- Carries up to 20 kg of plates and dishes in a cabinet bay, and is moved up or down by hand.
- The bay is 517 mm wide between its walls and 422 mm deep from the walls' front edges to the back panel.
- It rests on four pins, which reach 8 mm in from the walls, 37 and 385 mm behind the front edges.
- A door closes across the front, 2 mm clear of the walls' edges.
- Walnut look at the front, where a 0.6 mm edge band is glued on. Heated rooms.
- 600 a year.

A plain rectangle does the job: walnut-faced plywood, 18 mm thick, sawn to size and banded along the front. On its pins it sags 5 × 196 N × 515³ / (384 × 7,000 × 194,400), or about 0.3 mm under 20 kg, so it needs no stiffener.

It is 515 mm wide, with 1 mm of play at each end. That lets it be lifted and tilted out past the pins, and still leaves 7 mm resting on each one.

With its band it is 400 mm deep. Set 10 mm behind the walls' front edges, it keeps clear of the door and stops 12 mm short of the back. Both pairs of pins then lie at least 25 mm inside its edges, so a dish put down at the front or rear doesn't easily tip it. The core is 0.6 mm shallower, to allow for the band.

The part in FreeCAD (millimetres):

```python
"""Shelf."""

import FreeCAD as App
import Part
from FreeCAD import Vector

BAND = 0.6
WIDTH = 1600
BOARD = 18
DIVIDER_X = 254
OVERHANG = 2
SHELF_DEPTH = 400
SHELF_PLAY = 1
SIDE_X = WIDTH / 2 - OVERHANG - BOARD / 2
SIDE_IN = SIDE_X - BOARD / 2
SHELF_W = SIDE_IN - DIVIDER_X - BOARD / 2 - 2 * SHELF_PLAY

shelf = Part.makeBox(
    SHELF_W, SHELF_DEPTH - BAND, BOARD, Vector(-SHELF_W / 2, BAND, -BOARD)
)

result = shelf
Part.show(result)
```
